A gripper turns on an upright spindle that hangs from the end of a lifting arm; 785 N pulls along it, and a knock of 300 N can strike the gripper 1.32 m below the upper bearing. Measured down from the arm's flange, which is 90 across with a 30 mm pilot bore 4 deep and six M6 threads on a 72 circle, a 6 mm brake disc with a 58.4 bore has its upper face at 12 and shares those six screws. Two 25 x 52 x 15 angular-contact bearings lie at 37 to 52 and 102 to 117 with a loose spacer between them, and an M25 x 1.5 nut with tab washer follows; 60 spindles are needed a year.

The knock governs: 300 x 1.32 = 396 Nm at the upper bearing, where the spindle is 25 thick. With 1,534 mm³ that is about 260 MPa. The shoulder above the bearing can have only a 1 mm radius, which roughly doubles the stress locally. S355 would yield there, so the bar is heat-treated 42CrMo4.

It is turned on a centre, which keeps pilot, disc seat and bearing seat in line. From the top come a 3 mm pilot, a 90 x 12 flange with six 6.6 holes, a 58 register for the disc, a 32 collar as the upper bearing's stop, and one 25 diameter down to the end at 128.

Both bearings and the spacer slide on from below, and the nut draws them against the collar. A thread relief and a 6 mm keyway finish the end. One set of screws holds disc and spindle to the arm.

CAD program (build123d, mm):

```python
"""Swivel spindle, the way up that it hangs. The face of the arm's flange, from which depths are measured down, lies at z = -220."""

from math import cos, radians, sin
from build123d import *

RELIEF_W, RELIEF_DEPTH = 3.15, 2.3  # thread relief, on the diameter
CLEAR = {5: 5.5, 6: 6.6, 8: 9, 10: 11}
ANGULAR = (25, 52, 15)
SHOULDER_R = 1
LOCKNUTS = {40: (58, 9, 6, 2.5), 25: (38, 7, 5, 2)}  # KM 8 and KM 5: across, high; width and depth of their slots, and of the inner tabs of MB 8 and MB 5
KEYWAYS = {thread: (w + 1, depth + 0.5) for thread, (_, _, w, depth) in LOCKNUTS.items()}
DISC_T = 6
DISC_BORE = 58
DISC_PCD = 72
SWIVEL_FLANGE_D = 90
SWIVEL_Z = -220
PILOT_D = 30
PILOT_H = 3
SWIVEL_DISC_Z = -238
SWIVEL_COLLAR_D = 32
SWIVEL_UPPER_Z, SWIVEL_LOWER_Z, SWIVEL_END = -272, -337, -348  # undersides of the bearings
Z = Vector(0, 0, 1)
UNDER = (Align.CENTER, Align.CENTER, Align.MAX)


def polar(r, angle, *z):
    return (r * cos(radians(angle)), r * sin(radians(angle)), *z)


def circle_of(d, count, z, start=0):
    return [polar(d / 2, start + 360 * k / count, z) for k in range(count)]


def half_section(*steps, edge=0.5):
    """A turned section through (diameter, z), out along the bottom and up the outside, with its square edges broken; a third number rounds a shoulder."""
    points = [Vector(d / 2, z) for d, z, *_ in steps]
    with BuildSketch(Plane.XZ) as sketch:
        Polygon(*points, align=None)
        for a, b, c, (_, _, *r) in zip(points[-1:] + points, points, points[1:] + points[:1], steps):
            into, out = b - a, c - b
            if r:
                fillet(sketch.vertices().sort_by_distance(b)[0], r[0])
            elif edge and b.X > 4 and into.cross(out).Z > 0 and abs(into.dot(out)) < 1e-6 and min(into.length, out.length) > 2 * edge:
                chamfer(sketch.vertices().sort_by_distance(b)[0], edge)
    return sketch.sketch


def ring_section(bore, d, z0, z1, edge=0):
    return half_section((bore, z0), (d, z0), (d, z1), (bore, z1), edge=edge)


def drill(d, depth, face, *spots):
    """Holes that enter at the spots, from the side that 'face' points to."""
    with Locations(*[Plane(spot, z_dir=face) for spot in spots]):
        Cylinder(d / 2, depth, align=UNDER, mode=Mode.SUBTRACT)


def groove(root, d, z, width):
    revolve(ring_section(root, d + 1, z, z + width), Axis.Z, mode=Mode.SUBTRACT)


def relief(d, z):
    groove(d - RELIEF_DEPTH, d, z, RELIEF_W)


def keyway(d, seat, end):
    """For the inner tab of a washer that lies on z = seat; it runs out at the spindle's end."""
    width, depth = KEYWAYS[d]
    with BuildSketch(Plane.YZ.offset(d / 2)) as sketch:
        SlotCenterPoint((0, end), (0, seat), width)
    extrude(sketch.sketch, -depth, mode=Mode.SUBTRACT)


d, collar, seat, flange = ANGULAR[0], SWIVEL_COLLAR_D, SWIVEL_UPPER_Z + ANGULAR[2], SWIVEL_DISC_Z + DISC_T
pilot, top = PILOT_D - 0.05, SWIVEL_Z + PILOT_H
with BuildPart() as part:
    revolve(half_section((0, SWIVEL_END), (d, SWIVEL_END), (d, seat, SHOULDER_R), (collar, seat), (collar, SWIVEL_DISC_Z), (DISC_BORE, SWIVEL_DISC_Z), (DISC_BORE, flange),
                         (SWIVEL_FLANGE_D, flange), (SWIVEL_FLANGE_D, SWIVEL_Z), (pilot, SWIVEL_Z), (pilot, top), (0, top)), Axis.Z)
    relief(d, SWIVEL_LOWER_Z)
    keyway(d, SWIVEL_LOWER_Z, SWIVEL_END)
    drill(CLEAR[6], SWIVEL_Z - flange, Z, *circle_of(DISC_PCD, 6, SWIVEL_Z))

result = part.part
```
